- Seals the rim of a screw-capped sample tube against 95 kPa. In nitrogen vapour, at -196 °C, a plug on the cap takes over.
- Datum: the underside of the cap's roof, measured downward.
- Cap, in PP: a ring-shaped groove between a plug 9.4 mm across and a wall 11.0 mm across, both running down to 1.9 mm. The seal is moulded in place through a 0.7 mm hole in the roof, 5.5 mm off the axis. The roof is 1.2 mm thick, with a dimple up to 0.4 mm deep over the hole.
- Tube rim: 0.6 mm wide with rounded edges and a flat land of 0.3 mm, on a 10.0 mm circle. It stops at 1.0 mm, or at 0.9 mm if the cap is forced.
- Squeeze wanted: 15 to 25%.
- The rim turns on it as the cap closes.
- 1,620,000 a year.

At a rim position of 1.0 mm, a ring 1.2 mm thick is squeezed 17%, and 25% if the cap is forced. Both are within the range asked.

The ring is TPE of 50 Shore A, injected straight into the cap as a second shot. That saves placing a loose ring in every cap.

A plain rectangular ring would fill the groove from wall to wall and have only the 0.2 mm gap outside the rim to bulge into. So it narrows at 20° a side to a bead 0.3 mm wide, on the 10.0 mm circle where the rim's land arrives. The flanks free about 0.20 mm² of section, while the land displaces about 0.07 mm².

The feed enters at the ring's outer edge, outside the land, so it leaves no mark where the rim seals. Its stub, 0.7 mm across and 0.8 mm long, stays in the roof and keys the ring against turning with the rim.

The model, in build123d:

```python
"""Seal, bead down. z runs up from the bead's tip; the underside of the cap's roof, the brief's datum, is at z = 1.2."""

from math import radians, tan
from build123d import *

BORE_D = 9.3  # at the mouth; 2.46 ml under the cap, room for 2 ml to freeze
THREAD_D = 11.7
THREAD_DEPTH = 0.35  # round form, as on bottle necks; leaves 0.85 of neck under its root
SPIGOT_TIP_D = 10.5
DIMPLE_DEPTH = 0.4
ROOF_T = 1.2
PLUG_PRESS = 0.1
SEAL_T = 1.2
BEAD_W, BEAD_FLANK = 0.3, 20  # the ring narrows to a bead on the rim's land, with room to bulge on both sides
FEED_D = 0.7  # the seal is fed through one dimple, outside the rim's land
ROOT_D = THREAD_D - 2 * THREAD_DEPTH  # the neck's root, the cap's crests and the seal's seat
PLUG_D = BORE_D + PLUG_PRESS
BEAD_D = (BORE_D + SPIGOT_TIP_D) / 2 + PLUG_PRESS  # the middle of the rim, as the plug spreads it
FEED_AT = ROOT_D / 2
ON_FLOOR = (Align.CENTER, Align.CENTER, Align.MIN)

inner, outer, flank = (BEAD_D - BEAD_W) / 2, (BEAD_D + BEAD_W) / 2, tan(radians(BEAD_FLANK))
with BuildPart() as seal:
    # Ring between plug and seat, and its bead
    with BuildSketch(Plane.XZ):
        Polygon((inner, 0), (outer, 0), (ROOT_D / 2, (ROOT_D / 2 - outer) / flank), (ROOT_D / 2, SEAL_T),
                (PLUG_D / 2, SEAL_T), (PLUG_D / 2, (inner - PLUG_D / 2) / flank), align=None)
    revolve()
    # The feed stays in the cap's roof and keys the ring
    with Locations((FEED_AT, 0, SEAL_T)):
        Cylinder(FEED_D / 2, ROOF_T - DIMPLE_DEPTH, align=ON_FLOOR)

result = seal.part
```
